- Keeps a long, closed steel box in shape at 2,700 mm from its root pivot. The box is the last section of a rock-breaking arm.
- The side plates are 300 mm apart inside.
- Heights are from the line through the box's two pivots. The lower plate's inner face is at −197.3 mm and nearly level; the upper one's is at +235.9 mm and falls by 0.117 mm per mm towards the tip.
- A flat bar, 30 mm wide and 6 mm thick, lies unbroken in each of the four long corners, on the upper and lower plates.
- When the arm slews against a rock, the hammer's point twists the box with about 19 kN·m.
- Air must be able to pass while the box is being welded shut.
- Six a year.

Twist is the load here, and it is small for such a box: 19 × 10⁶ / (2 × 143,000 mm²) = 66 N/mm around the walls, with the area measured to the middle of their thickness. The diaphragm only has to stop the rectangle from leaning, so 12 mm S355, cut flat from plate, is ample.

It is 300 mm wide and 431.6 mm high. The height is taken at the tighter face, since the upper plate drops 1.4 mm over the thickness. The edges can then stay square-cut, and the seam fills the small wedge.

All four corners are cut off by 60 × 60 mm. The corner bars pass through with about 17 mm to spare, so they need no break at this point. The same openings let air move along the box, and keep the diaphragm's seams away from the long corner seams.

The part in build123d (millimetres):

```python
"""Stick diaphragm C."""

import math
from collections import namedtuple
from build123d import *

Around = namedtuple("Around", "centre r")
Leg = namedtuple("Leg", "start end way turn radius")
ORIGIN = (0, 0)
UP = (0, 0, 1)
STICK_LENGTH = 3935
SNIPE = 60
SLIP = 1.5
STICK_WIDTH = 340
STICK_SIDE = 20
STICK_FLANGE = 15
TIP_TUBE_D = 180
STICK_TIP = (STICK_LENGTH, 0)
STICK_BOX = [(-150, -125, 110), (3115, -225, 300), (3545, -170), Around(STICK_TIP, (TIP_TUBE_D + SLIP) / 2 + STICK_FLANGE),
             (700, 485, 500), (250, 665, 500), (-20, 705), (-235, 425), (-165, 215, 150)]
STICK_DIAPHRAGMS = (1210, 1875, 2700)


def polar(r, angle, about=ORIGIN):
    return (about[0] + r * math.cos(math.radians(angle)), about[1] + r * math.sin(math.radians(angle)))


def heading(a, b):
    return math.degrees(math.atan2(b[1] - a[1], b[0] - a[0]))


def beside(a, b, x, off=0):
    """The point of the line a-b that has this x, moved off to the line's right."""
    return polar(off, heading(a, b) - 90, (x, a[1] + (b[1] - a[1]) * (x - a[0]) / (b[0] - a[0])))


def course(nodes, closed=True):
    """The straight legs of an outline; each is followed by a turn (degrees, left positive) of some radius."""
    spots = [(n.centre, n.r) if isinstance(n, Around) else (n[:2], 0) for n in nodes]
    lines = []
    for (a, ra), (b, rb) in zip(spots, spots[1:] + spots[:closed]):
        way = heading(a, b) - math.degrees(math.asin((rb - ra) / math.dist(a, b)))
        lines.append([polar(ra, way - 90, a), polar(rb, way - 90, b), way, 0, 0])
    for k in range(len(lines) - (not closed)):
        line, after, node = lines[k], lines[(k + 1) % len(lines)], nodes[(k + 1) % len(nodes)]
        if isinstance(node, Around):
            line[3:] = (after[2] - line[2]) % math.copysign(360, node.r), abs(node.r)
        else:
            line[3:] = (after[2] - line[2] + 180) % 360 - 180, node[2] if len(node) > 2 else 0
            trim = line[4] * math.tan(math.radians(abs(line[3]) / 2))
            line[1], after[0] = polar(-trim, line[2], line[1]), polar(trim, after[2], after[0])
    return [Leg(*line) for line in lines]


def clear_span(box, x, flange, thick):
    """Bottom and top of the room between a box's flanges, for a diaphragm from x on."""
    levels = []
    for leg in course(box):
        if min(leg.start[0], leg.end[0]) < x < max(leg.start[0], leg.end[0]):
            a, b = (polar(flange, leg.way + 90, p) for p in (leg.start, leg.end))
            levels.append(sorted(beside(a, b, x + step)[1] for step in (0, thick)))
    return math.ceil(round(min(levels)[1] * 10, 3)) / 10, math.floor(max(levels)[0] * 10) / 10


def trace(legs, off=0, closed=True):
    """The lines and arcs of legs, moved off to their left."""
    at = lambda leg, point: polar(off, leg.way + 90, point)
    with BuildLine() as line:
        for leg, after in zip(legs, legs[1:] + [legs[0] if closed else None]):
            Line(at(leg, leg.start), at(leg, leg.end))
            if after and leg.radius:
                TangentArc(at(leg, leg.end), at(after, after.start), tangent=polar(1, leg.way))
    return line.line


def outline(nodes, *openings):
    """A plate's face, less round openings given as (centre, diameter)."""
    with BuildSketch() as face:
        make_face(trace(course(nodes)).edges())
        for centre, d in openings:
            with Locations(centre):
                Circle(d / 2, mode=Mode.SUBTRACT)
    return face.sketch


def stepped(*steps, start=0):
    """Diameters that follow each other from start, each as (diameter, up to z)."""
    return [p for (d, z), (_, before) in zip(steps, [(0, start), *steps]) for p in ((d, before), (d, z))]


def drills(holes):
    """What the drills take away; a blind hole ends in the drill's point."""
    tools = []
    for hole in holes:
        core = hole.d - hole.pitch
        side = [(hole.d, 0), (hole.d, hole.depth)]
        if hole.blind:
            side = stepped((hole.d, hole.thread), (core, hole.depth)) if hole.thread else side
            side.append((0, hole.depth + core / 2 / math.tan(math.radians(hole.point / 2))))
        with BuildPart() as tool:
            with BuildSketch(Plane.XZ):
                Polygon((0, 0), *[(d / 2, z) for d, z in side], *[(0, hole.depth)] * (not hole.blind), align=None)
            revolve(axis=Axis.Z)
        tools.append(Plane(origin=hole.at, z_dir=hole.along) * tool.part)
    return tools


def plate(face, thick, holes=()):
    with BuildPart() as piece:
        extrude(face, thick, dir=UP)
        if holes:
            add(drills(holes), mode=Mode.SUBTRACT)
    return piece.part


Section = namedtuple("Section", "box width side flange diaphragms")
STICK = Section(STICK_BOX, STICK_WIDTH, STICK_SIDE, STICK_FLANGE, STICK_DIAPHRAGMS)
DIAPHRAGM = 12
section = STICK
k = 2

low, high = clear_span(section.box, section.diaphragms[k], section.flange, DIAPHRAGM)
x = section.width / 2 - section.side
side = [(x - SNIPE, low), (x, low + SNIPE), (x, high - SNIPE), (x - SNIPE, high)]

result = plate(outline(side + [(-u, v) for u, v in side[::-1]]), DIAPHRAGM)
```
